A streamlined cap is needed for the front of an underwater thruster's pod, where it covers the cable joint and helps to hold the cable when someone lifts the thruster by it. Taking the seam as zero, the pod is 29.6 mm across, with its shoulder 0.2 mm below the seam and a 27.1 mm lip that reaches 1.6 mm above it; two M3 threads, 5 mm deep, start at that height 10 mm either side of the axis; a joint box of 21.7 by 11.5 mm rises 4.3 mm; and the 6.5 mm jacket leaves square to the screw line, its axis 0.5 mm below the seam, over a rib of the pod shaped to 5.6 mm. Water fills the inside, the cap may stand up to 25 mm ahead of the seam, and the yearly need is 20,000.

The inside floods, so the cap holds no pressure and a shell of about 2 mm will do. It is moulded in PBT-GF30: the cavity forms the outside and the screw recesses, the core the hollow and the cable's notch, all along one direction.

The cap is 18.6 mm long. Its rim fits over the pod's lip with 0.15 mm of play, which centres it. Two bosses land on the pod at the threads, with 3.1 mm of plastic under each screw head, so an M3 by 8 screw gets 4.9 mm of thread. The heads sit in 6 mm recesses, mostly out of the flow.

Where the cable leaves, the notch is cut to 5.6 mm inside and 6.6 mm outside. Tightening the screws squeezes the jacket by 0.9 mm between the inner edge and the pod's rib, and no separate clamp is needed.

The part in build123d (millimetres):

```python
"""Nose cap. Z runs along the pod's axis toward the nose; the seam, the brief's zero, lies at z = 29.3."""

import functools
import math
from build123d import *

LENGTH = 95.8
TIP = LENGTH / 2
DRAFT = 0.6
FIT = 0.15  # play a side between mouldings
RIM_SCREW_Z = 16.8
SHELL_WALL = 2
POD_D, SEAM_D, SEAM = 30, 29.6, 29.3
POD_BORE = 25.3
LIP_T, LIP_H = 0.9, 1.6
LIP_TOP = SEAM + LIP_H
NOSE_MID = (9.8, 40)
NOSE_SCREW_AT, NOSE_SCREW_SEAT, NOSE_RECESS_D, NOSE_SCREW_HOLE = 10, 34, 6, 3.4
NOSE_BOSS_D = 8.2
CABLE_HOLE = 6.6
CABLE_Z = 28.8
GRIP_D = 5.6
GRIP_TO = 13.2
ON_BASE = (Align.CENTER, Align.CENTER, Align.MIN)
ON_TOP = (Align.CENTER, Align.CENTER, Align.MAX)


def lean(height, angle=DRAFT):
    """How far a drafted wall leans over its height."""
    return height * math.tan(math.radians(angle))


def radial(angle, radius, z=RIM_SCREW_Z):
    """A place at that radius, whose Z points outward."""
    return Rot(0, 0, angle) * Pos(radius, 0, z) * Rot(0, 90, 0)


@functools.cache
def make_nose_cap():
    outer, inner, skirt = SEAM_D / 2, POD_BORE / 2, POD_BORE / 2 + LIP_T + FIT
    with BuildPart() as skin:
        with BuildSketch(Plane.XZ):
            with BuildLine():
                Spline((outer, SEAM), NOSE_MID, (0, TIP))
                Polyline((0, TIP), (0, SEAM), (outer, SEAM))
            make_face()
        revolve(axis=Axis.Z)
    with BuildPart() as room:
        with BuildSketch(Plane.XZ):
            with BuildLine():
                Spline((inner, LIP_TOP), (NOSE_MID[0] - 1.3 * SHELL_WALL, NOSE_MID[1]), (0, TIP - 1.25 * SHELL_WALL))
                Polyline((0, TIP - 1.25 * SHELL_WALL), (0, SEAM), (skirt, SEAM), (skirt - 0.1, LIP_TOP), (inner, LIP_TOP))
            make_face()
        revolve(axis=Axis.Z)
        with BuildSketch(Plane.XY.offset(LIP_TOP)):
            for y in (-NOSE_SCREW_AT, NOSE_SCREW_AT):
                SlotCenterPoint((0, 1.3 * y), (0, y), NOSE_BOSS_D)
        extrude(amount=TIP - LIP_TOP, taper=-DRAFT, mode=Mode.SUBTRACT)
    with BuildPart() as cap:
        add(skin.part)
        add(room.part, mode=Mode.SUBTRACT)
        with Locations((0, 0, NOSE_SCREW_SEAT)), GridLocations(0, 2 * NOSE_SCREW_AT, 1, 2):
            Cylinder(NOSE_SCREW_HOLE / 2, NOSE_SCREW_SEAT - LIP_TOP, align=ON_TOP, mode=Mode.SUBTRACT)
            Cone(NOSE_RECESS_D / 2, NOSE_RECESS_D / 2 + lean(TIP - NOSE_SCREW_SEAT), TIP - NOSE_SCREW_SEAT, align=ON_BASE, mode=Mode.SUBTRACT)
        with Locations(radial(0, GRIP_TO, CABLE_Z)):
            Cylinder(GRIP_D / 2, GRIP_TO, align=ON_TOP, mode=Mode.SUBTRACT)
            Cylinder(CABLE_HOLE / 2, POD_D, align=ON_BASE, mode=Mode.SUBTRACT)
    return cap.part


result = make_nose_cap()
```
